Two of these carry the sprung rollers that snap a rotary switch over, so 100,000 are made a year. Distances run along the channel from the spring's seat, positive toward the spring. The roller is 7 mm in diameter and 5 mm wide, on a 2.5 mm axle 9.2 mm long, and its centre must lie at −5.8 mm. The spring is 9 mm outside and 6.2 mm inside, 28 mm long at rest, and presses with 53 to 114 N. The slider moves 5.6 mm toward the spring and 2 mm the other way, in a greased channel 12.9 mm wide and 9.8 mm high. A turning lobe pushes the roller partly sideways. Roller and spring must go in without tools.

The sideways push could jam a short slider in its channel, so I make it long and slippery: moulded acetal, 12.4 × 9.5 mm, with two cheeks that run 15.5 mm back beside the spring. Together with the nose, the guided length is 22.5 mm.

The front is a fork with a 5.4 mm gap for the roller. Its axle slots are open at the front, so the roller just drops in, and the lobe keeps it there. The axle bears on two prongs about 2 mm thick: 114 N over 9.5 mm² is 12 MPa, low enough for greased acetal.

A flat peg, 2.4 × 5.4 mm, stands inside the spring and stops it buckling. It is 18 mm long; the spring shortens to 22.4 mm, so the peg never reaches the channel's end.

CAD program (FreeCAD, mm):

```python
"""Detent slider. A fork for the roller, and a peg between two cheeks for the spring; z = 0 is the spring's seat."""

import math

import FreeCAD as App
import Part
from FreeCAD import Vector

DRAFT = 0.5
PLAY = 0.2
THIN = 2
DETENT_SPRING_OUTSIDE = 9
ROLLER_H = 5
AXLE_D = 2.5
SLIDER_W, SLIDER_H, SLIDER_NOSE, SLIDER_SEAT, CHEEK_L, SPRING_PEG, SPRING_PEG_L = 12.4, 9.5, 1.2, 5.8, 15.5, (2.4, 5.4), 18


def rectangle(w, h, x, z):
    """A rectangular wire, centred on (x, 0), at height z."""
    return Part.makePolygon([
        Vector(x - w / 2, -h / 2, z),
        Vector(x + w / 2, -h / 2, z),
        Vector(x + w / 2, h / 2, z),
        Vector(x - w / 2, h / 2, z),
        Vector(x - w / 2, -h / 2, z),
    ])


def drafted(w, h, amount, x=0, z=0, angle=DRAFT):
    """Extrudes a rectangle with draft: it narrows away from its start at height z."""
    inset = 2 * abs(amount) * math.tan(math.radians(angle))
    return Part.makeLoft([rectangle(w, h, x, z), rectangle(w - inset, h - inset, x, z + amount)], True, True)


nose = -SLIDER_SEAT - SLIDER_NOSE
body = drafted(SLIDER_W, SLIDER_H, nose)
body = body.cut(drafted(SLIDER_W + 1, ROLLER_H + 2 * PLAY, -THIN - nose, z=nose))

# Slot for the axle, open at the nose
r = (AXLE_D + PLAY) / 2
top = nose + SLIDER_NOSE + AXLE_D / 2
arc = Part.Arc(
    Vector(-r, -SLIDER_H, top - r),
    Vector(0, -SLIDER_H, top),
    Vector(r, -SLIDER_H, top - r),
).toShape()
sides = Part.makePolygon([
    Vector(r, -SLIDER_H, top - r),
    Vector(r, -SLIDER_H, nose - 1),
    Vector(-r, -SLIDER_H, nose - 1),
    Vector(-r, -SLIDER_H, top - r),
])
slot = Part.Face(Part.Wire([arc] + sides.Edges)).extrude(Vector(0, 2 * SLIDER_H, 0))
body = body.cut(slot)

# Cheeks and peg
gap = DETENT_SPRING_OUTSIDE + 2 * PLAY
cheek_w = (SLIDER_W - gap) / 2
cheek_x = (SLIDER_W + gap) / 4
cheeks = [drafted(cheek_w, SLIDER_H, CHEEK_L, x=x) for x in (-cheek_x, cheek_x)]
peg = drafted(*SPRING_PEG, SPRING_PEG_L)

result = body.multiFuse(cheeks + [peg]).removeSplitter()
Part.show(result)
```
